This is the rear half of the gearbox that turns a toy's dart drum. Positions are (sideways, up) in mm from the drum's axis, depths backward from the joint with the front half. A 130 motor, 20.1 mm across with flats at 15.1 mm and 25 mm long, lies in the joint plane at 7.1 sideways, shaft upward, front face at −33. A worm wheel turns on a 2 mm pin at (−4.9, −23); its teeth end at depth 1.3. All screws are 2.6 by 8 mm tapping screws with 4.9 mm heads. The front half's bosses meet the joint at (12, −11.5) and (−9.3, −7.7). The torso has posts at (−11.5, −40) and (15.5, 6.5), with faces at depth 1.6, and a rib 30 mm wide at height −3, depth 9.45. A child pressing on the darts sends 60 N through the box to that rib. The motor needs air. 100,000 a year.

Motor, pin and fixings all need exact places in one piece, which a moulded ABS tray gives at no extra work. Its walls are 1.2 mm.

- **Depth:** the tray is 9.4 mm deep, so its back stops 0.05 mm from the torso's rib. The 60 N goes straight into the rib and does not bend the fixing ears.
- **Motor:** two cross ribs are cut to the can's shape, and its flats stop it from turning. A third rib, at its front face, locates it lengthwise. A window of about 16 by 9 mm behind the can lets heat out, and a notch below clears the terminals.
- **Worm wheel:** a 5 mm boss with a blind hole of 2.03 mm holds the pin over 6.4 mm. It ends 0.3 mm short of the teeth.
- **Fixing:** two sleeves take screws from behind into the front half. Two ears, 6.6 mm wide and 1.6 mm thick, lie on the torso's posts and are screwed from the front, while the torso is open.

The part in build123d (millimetres):

```python
"""Launcher cover. x is sideways and z up, with the drum's axis at x = 0, z = 218; the joint with the front half is at y = 19, and depth runs toward +y."""

import math
from build123d import *

WALL = 1.5
SHUT_OFF = 3  # degrees, on the edges of notches, where the mould's cavity and core shut on each other
CORNER = WALL / 2
Y = Vector(0, 1, 0)
Z = Vector(0, 0, 1)
FRONT, BACK = -1, 1  # the halves before and behind the joint, along y
DRUM_Z = 218


def fused(*shapes):
    """One solid from several."""
    return shapes[0].fuse(*shapes[1:]) if len(shapes) > 1 else shapes[0]


def rod(start, end, d, d_end=None):
    """A cylinder, or a cone, between two points."""
    start, end = Vector(start), Vector(end)
    at, length = Plane(start, z_dir=end - start), (end - start).length
    return Solid.make_cylinder(d / 2, length, at) if d_end in (None, d) else Solid.make_cone(d / 2, d_end / 2, length, at)


def block(x0, x1, y0, y1, z0, z1):
    (x0, x1), (y0, y1), (z0, z1) = sorted((x0, x1)), sorted((y0, y1)), sorted((z0, z1))
    return Solid.make_box(x1 - x0, y1 - y0, z1 - z0, Plane((x0, y0, z0)))


def spot(way, u, v, h):
    """The point u, v of a sketch square to `way` (y, z across x; x, z across y; x, y across z), h along `way`."""
    return (Vector(0, u, v) if way.X else Vector(u, 0, v) if way.Y else Vector(u, v, 0)) + way * h


def rect(u0, u1, v0, v1):
    return [(u0, v0), (u1, v0), (u1, v1), (u0, v1)]


def grown(outline, by):
    """An outline moved outward."""
    turn = math.copysign(1, sum(a[0] * b[1] - a[1] * b[0] for a, b in zip(outline, outline[1:] + outline[:1])))
    out = []
    for k, p in enumerate(outline):
        normals = [Vector(b[1] - a[1], a[0] - b[0]).normalized() * turn for a, b in ((outline[k - 1], p), (p, outline[(k + 1) % len(outline)]))]
        step = (normals[0] + normals[1]) * (by / (1 + normals[0].dot(normals[1])))
        out.append((p[0] + step.X, p[1] + step.Y))
    return out


def prism(outline, way, h0, h1, draft=0, r=0):
    """An outline with corners of radius r, drawn from h0 to h1 along `way`, and growing by its draft as it goes."""
    def wire(h, by):
        line = Wire.make_polygon([spot(way, u, v, h) for u, v in grown(outline, by)])
        return line.fillet_2d(r + by, line.vertices()) if r else line
    if not draft:
        return Solid.extrude(Face(wire(h0, 0)), way * (h1 - h0))
    return Solid.make_loft([wire(h0, 0), wire(h1, abs(h1 - h0) * math.tan(math.radians(draft)))], ruled=True)


def peg(at, way, h0, h1, d, draft=0):
    """A round of d at h0 that grows by its draft toward h1."""
    return rod(spot(way, *at, h0), spot(way, *at, h1), d, d + 2 * abs(h1 - h0) * math.tan(math.radians(draft)))


def turned(profile, at, way, seam=None):
    """A profile of (radius, height) turned about the line through `at` along `way`."""
    frame = Plane(at, x_dir=seam, z_dir=way)
    return Solid.revolve(Face(Wire.make_polygon([frame.from_local_coords((r, 0, h)) for r, h in profile])), 360, Axis(at, way))


def stroke(line, wide):
    """The outline of a band along a line of points."""
    sides = []
    for k, p in enumerate(line):
        normals = [Vector(b[1] - a[1], a[0] - b[0]).normalized() for a, b in zip(line[max(k - 1, 0):], line[max(k, 1):k + 2])]
        sides.append((Vector(*p), (normals[0] + normals[-1]) * (wide / 2 / (1 + normals[0].dot(normals[-1])))))
    return [((p + n).X, (p + n).Y) for p, n in sides] + [((p - n).X, (p - n).Y) for p, n in sides[::-1]]


def behind(way, parting=0):
    """All that lies behind a parting plane."""
    return prism(rect(-400, 400, -400, 400), way, parting, parting - 200)


def sharp_edges(solid, sign=1):
    """A solid's inside corners, or with -1 its outside ones."""
    sides = {}
    for face in solid.faces():
        for edge in face.edges():
            sides.setdefault(edge, []).append((face, edge))
    return [edge for (a, edge), (b, _) in (pair for pair in sides.values() if len(pair) == 2)
            if sign * b.normal_at(edge @ 0.5).cross(a.normal_at(edge @ 0.5)).dot(edge % 0.5) > 0.5]


def eased(room, way, r=CORNER, parting=0):
    """A room with a radius in the corners between its walls."""
    return room.fillet(r, [edge for edge in sharp_edges(room, -1) if (edge @ 0.5).dot(way) > parting + 0.1])


def rooted(room, way, fittings, r, parting=0):
    """A room less the bosses and ribs that stand in it, with a radius at their roots."""
    rest = max(room.cut(*fittings).solids(), key=lambda solid: len(solid.faces()))
    return rest.fillet(r, [edge for edge in new_edges(room, *fittings, combined=rest) if (edge @ 0.5).dot(way) > parting + 0.1])


def grafted(body, shapes, r=CORNER):
    """A body with shapes that stand on it, each with a radius at its root."""
    for shape in shapes:
        both = (body + shape).solid()
        body = both.fillet(r, new_edges(body, shape, combined=both))
    return body


def footed(shapes, way, floor, r):
    """Bosses and ribs with a radius at their feet, for a flat floor that lies at `floor` along `way`."""
    ground = prism(rect(-400, 400, -400, 400), way, floor, floor + 60)
    return [grafted(ground, [shape], r) - ground for shape in shapes]


def hollowed(outside, room, way, fittings=(), parting=0, roots=()):
    """A half shell: its outside less its room, with the bosses and ribs that stand in the room; roots: (fittings, radius) for those that are blended into its walls."""
    far = behind(way, parting)
    for blended, r in roots:
        room = rooted(room, way, blended, r, parting)
    shell = outside.cut(room.cut(*fittings) if fittings else room, far)
    proud = [s for f in (*fittings, *(f for blended, _ in roots for f in blended)) if min(v.dot(way) for v in map(Vector, f.vertices())) < parting - 0.01 for s in (f & far).solids()]
    return fused(shell, *proud)


PILOT = 2.1
THROUGH = 2.9
BOSS_D = 5.2
WELL_BORE = 5.7
WELL_D = 8.2
WELL_FLOOR = 1.6


def pilot(at, way, h, deep=19):
    return peg(at, way, h - 0.1, h + deep, PILOT, -0.55)


def bosses(screws, way, parting=0, long=45, deep=19):
    """Bosses of the half that leaves its mould along `way`."""
    return [peg((u, v), way, parting - seat, parting + long, BOSS_D, 0.6) - pilot((u, v), way, parting - seat, deep) for u, v, seat in screws]


def wells(screws, way, parting=0, long=45):
    """Sleeves of the screw wells; each has a socket for the tip of its boss."""
    return [peg((u, v), way, parting + seat - 0.8, parting + long, WELL_D, 0.6) - peg((u, v), way, parting + seat, parting + seat - 1, BOSS_D + 0.2, 8) for u, v, seat in screws]


def well_bores(screws, way, parting=0):
    return [turned([(0, -0.5), (THROUGH / 2, -0.5), (THROUGH / 2, WELL_FLOOR), (WELL_BORE / 2, WELL_FLOOR), (WELL_BORE / 2 + 0.6, 58), (0, 58)], spot(way, u, v, parting + seat), way)
            for u, v, seat in screws]


def tray(outline, way, parting, deep, inset=0):
    """The half of a gearbox; its edges are rounder than its inside corners by one wall."""
    r = BOX_CORNER + BOX_WALL - inset
    return eased(prism(grown(outline, -inset), way, parting + deep - inset, parting - 1, 1, r + 0.2), way, r, parting)


def tray_room(outline, way, parting, deep, ribs):
    """The room inside it, less the ribs with these outlines."""
    floor = parting + deep - BOX_WALL
    room = prism(grown(outline, -BOX_WALL), way, floor, parting - 0.2, 1).cut(*(prism(rib, way, parting - 0.5, floor + 0.5, 0.6) for rib in ribs))
    return Compound([eased(bay, way, BOX_CORNER, parting) for bay in room.solids()])


def polar(r, degrees, about=(0, 0)):
    return about[0] + r * math.cos(math.radians(degrees)), about[1] + r * math.sin(math.radians(degrees))


BOARD_Y, BOARD_THICK, BOARD_SCREWS = -15, 1.6, [(9, 162.3), (-9.5, 188)]  # the board stands on the launcher's case, with its sockets toward the open front
BOARD_POSTS, POST_PILOT = [*BOARD_SCREWS, (12.5, 189.3)], 9  # the third is a rest
CASE_Y, CASE_EARS = 19, [(-11.5, 178), (15.5, 224.5)]
PIN_D = 2
MODULE = 0.5
BOX_WALL = 1.2
BOX_CORNER = 0.6
MOTOR_D = 20.1
MOTOR_FLATS = 15.1
MOTOR_LONG = 25
MOTOR_BOSS = 6.1


def motor_room(at, way, flat):
    """What a 130 motor needs behind its front face, with its flats toward `flat`."""
    frame = Plane(at, x_dir=way.cross(flat), z_dir=way).location
    can = peg((0, 0), Z, 0.05, -MOTOR_LONG - 0.1, MOTOR_D + 0.1) & block(-11, 11, -MOTOR_FLATS / 2 - 0.05, MOTOR_FLATS / 2 + 0.05, -30, 1)
    return fused(can, peg((0, 0), Z, -1, 2, MOTOR_BOSS + 0.1)).moved(frame)


DRUM_TEETH, DRUM_PINION, WORM_TEETH, WORM_D = 84, 10, 36, 6
PINION_AT = polar(MODULE * (DRUM_TEETH + DRUM_PINION) / 2, -102, (0, DRUM_Z))
WORM_X = PINION_AT[0] + (MODULE * WORM_TEETH + WORM_D) / 2
WORM_MOTOR_Z = 185
CASE_HALF, SPINDLE_D = 9.4, 9
CASE = [(-4.9, 158.6), (19.1, 158.6), (19.1, 214), (7, 226), (-7, 226), (-16.5, 216), (-16.5, 188), (-12, 183.5), (-4.9, 183.5)]
CASE_SCREWS = [(12, 206.5, 0), (-9.3, 210.3, 0)]


def case_notches(side):
    return [prism(rect(WORM_X - 8, WORM_X + 8, 157, 160.5), Y * side, side * CASE_Y + 3.4, side * CASE_Y - 1, SHUT_OFF)]  # the motor's terminals


side = BACK

way, parting, centre = Y * side, side * CASE_Y, (0, DRUM_Z)
fittings = (wells if side == BACK else bosses)(CASE_SCREWS, way, parting)
cradle = [rect(WORM_X - 5.2, 19, WORM_MOTOR_Z + 0.1, WORM_MOTOR_Z + 1.3), *(rect(-4.5, 18.5, z, z + 1.2) for z in (167, 179))]  # of the motor
if side == FRONT:
    fittings += [peg(centre, way, -15, -10, SPINDLE_D + 2.8, 0.6), peg(PINION_AT, way, -17.4, -10, 9.2, 0.6)]
    holes = [peg(centre, way, -9, -16, SPINDLE_D + 0.22, 0.55), peg(PINION_AT, way, -9, -18, 6.7, 0.55)]
else:
    fittings += [peg(PINION_AT, way, 20.6, 28, 5, 0.6)]
    holes = [peg(PINION_AT, way, 20, 27, PIN_D + 0.03), *well_bores(CASE_SCREWS, way, parting), *(peg(at, way, 18, 22, THROUGH) for at in CASE_EARS)]
with BuildPart() as half:
    add(tray(CASE, way, parting, CASE_HALF))
    if side == BACK:
        add([prism(stroke([at, toward], 6.6), way, CASE_Y, CASE_Y + 1.6) + peg(at, way, CASE_Y, CASE_Y + 1.6, 6.6) for at, toward in zip(CASE_EARS, ((-3, 178), (9, 218)))])
    else:  # posts for the main board, cored from both ends
        top = -BOARD_Y - BOARD_THICK
        add(grafted(half.solid(), [peg(at, way, top, parting + CASE_HALF - 1, BOSS_D, 0.6) for at in BOARD_POSTS], BOX_CORNER), mode=Mode.REPLACE)
        holes += [hole for at in BOARD_POSTS for hole in (pilot(at, Y, -top, POST_PILOT), peg(at, way, top - POST_PILOT - 1.2, parting + CASE_HALF - 3, 2.9, 0.55))]
    add(hollowed(half.part, tray_room(CASE, way, parting, CASE_HALF, cradle), way, footed(fittings, way, parting + CASE_HALF - BOX_WALL, BOX_CORNER), parting), mode=Mode.REPLACE)
    vent = prism(rect(WORM_X - 8, WORM_X + 8, 169, 178), way, parting + CASE_HALF + 0.5, parting + CASE_HALF - BOX_WALL - 0.5, 1, 1.5)
    add([motor_room((WORM_X, CASE_Y, WORM_MOTOR_Z), Z, Y), vent, *case_notches(side), *holes], mode=Mode.SUBTRACT)

result = half.part
```
